On a small tracked loader the front idler sits in a fork that slides lengthwise inside a hollow track beam. This part carries one arm of the fork from below. Dimensions are from the idler's axis, rearwards and upwards.

- The arm is 20 thick and 70 high, so its underside is at -35. It reaches from -45 to 220, and its outer face runs 2.5 from the beam's wall.
- The fork moves 20 back and up to 55 forward.
- Load: idler, fork and hanging track, up to 1 kN for each arm. The ground's upward push goes elsewhere.
- The beam's wall is 10 thick and starts at -73. Its lower edge drops at 45° from -111 to -165, runs level from -18 to 149, and then rises to -137 at 157.
- The wall has three holes of 20 at -3, 65 and 133, height -105, for welding.
- The idler's hub turns 25 from the wall. The next part behind starts at 196.
- Mud and water; 240 a year.

The arm needs a straight ledge, and the wall needs something deep enough to weld to. A single plate on edge gives both, laser-cut from 20 mm S355 with no bending or machining.

With the arm 2.5 mm off the wall, 17.5 mm of its width rests on the plate, and 5 mm stays free beside the idler's hub. The top edge runs from -70 to 185, so the arm is carried under the axle over the whole movement.

The plate is 120 deep, which covers all three holes for plug welds. Its front corner follows the beam's slope, and its lower edge stops 10 mm above the wall's, which leaves a ledge for a fillet weld. The rear edge slopes up and ends 11 mm before the next part.

CAD program (CadQuery, mm):

```python
"""Track guide. X runs rearwards from the idler's axis, and Y upwards from the arm's underside, 35 below that axis."""

import cadquery as cq

GUIDE_W = 20

guide = (
    cq.Workplane("XY")
    .polyline([(-70, 0), (-70, -68), (-18, -120), (145, -120), (185, -30), (185, 0)])
    .close()
    .extrude(GUIDE_W)
)

result = guide
```
